Two upright guides carry the height-adjustable gantry of a rubbing machine. Heights are from the base's top face.

- Below: a 16 mm bored seat, 5 mm deep, and an M6 screw from beneath that reaches 9 mm into the part. A split clamp grips it from height 0 to 32.
- A 108 mm long block slides on the part with two ball bushes for 16 mm shafts. At its lowest it spans heights 145 to 253, and it must rise at least 70 mm.
- Above: a stop cap with an M6 stud 10 mm long. The block's end passes the cap's underside by 2.3 mm before it stops.
- A brass-tipped screw locks the block at any height.
- Load: 50 N upward, 101 mm in front of the pair, and with drag up to 2.8 N m in each part. Their bending may raise the load point by 0.05 mm.
- 40 a year.

Ball bushes need a hard, smooth track, so I cut the post from hardened, ground 16 mm shafting and work only its ends.

Stiffness settles whether 16 mm is enough, and it is not. Between clamp and block 113 mm is free, but the post bends on inside the block, where the bushes' middles lie 22 mm from the ends and 64 mm apart. That counts as 113 + 22 + 64/3 = 156 mm, so with the block at its lowest 50 N raises the load point by 50 × 101² × 156/(2 × 205,000 × 3,217) = 0.060 mm, 0.01 mm over the 0.05 mm allowed. With the block 74 mm higher it is 0.089 mm. Stress is low: 2,800/402 = 7 N/mm².

I can't cure this within the brief, whose seat and bushes hold the post to 16 mm. A harder steel is no stiffer. A 20 mm middle between 16 mm ends would make the 113 mm count as 113 × 3,217/7,854 = 46 mm, which still leaves 0.063 mm with the block raised.

So the lead engineer must choose before any posts are cut. Posts of 20 mm throughout, with 7,854 mm⁴, would bring the rise down to about 0.025 mm, and 0.037 mm with the block raised. But seat, clamp, collar, bushes, their spacer, block and cap must then change together with the post, and the machine's table must be cut back 2 mm beside and in front of the posts, to keep its finger gap of 25 mm. The other choice is to keep 16 mm and accept a rise of up to 0.089 mm. Until then the post stays at 16 mm, to fit its neighbours, and misses the 0.05 mm.

The post stands 325 mm above the base. From the block's top at 253, and with the 2.3 mm overlap at the cap, that gives 74 mm of lift. With 5 mm in the seat the length is 330 mm.

Each end has an M6 thread 13 mm deep, for the screw below and the stud above. Chamfers of 0.5 mm lead the ends into seat and bushes.

CAD program (CadQuery, mm):

```python
"""Post. z = 0 is its lower end, 5 mm below the base's top face."""

import math
import cadquery as cq

LEAD_IN = 0.5  # chamfer on seats and shaft ends
SLIP = 0.03  # off the shaft, in a sliding fit
SHAFT_D = 16
POST_H = 325
POST_SEAT = 5  # bored in the base, which so sets the posts' spacing
POST_L = POST_H + POST_SEAT
PITCH = {3: 0.5, 4: 0.7, 5: 0.8, 6: 1}
POINT = math.tan(math.radians(20)) / 2  # height of a 140 degree drill point, in diameters


def tapped(m, depth):
    """A tapped hole that runs up from the origin, with the pilot that goes on below its thread."""
    pitch = PITCH[m]
    d, drill_depth = round(m - pitch, 1), depth + 2 * pitch
    return (
        cq.Workplane("XZ")
        .polyline([
            (0, 0),
            (m / 2, 0),
            (m / 2, depth),
            (d / 2, depth),
            (d / 2, drill_depth),
            (0, drill_depth + POINT * d),
        ])
        .close()
        .revolve(360, (0, 0), (0, 1))
    )


foot_screw = tapped(6, 13)
cap = foot_screw.mirror("XY", (0, 0, POST_L / 2))

bar = (
    cq.Workplane("XY")
    .circle((SHAFT_D - SLIP) / 2)
    .extrude(POST_L)
    .edges("%CIRCLE")
    .chamfer(LEAD_IN)
    .cut(foot_screw)
    .cut(cap)
)

result = bar
```
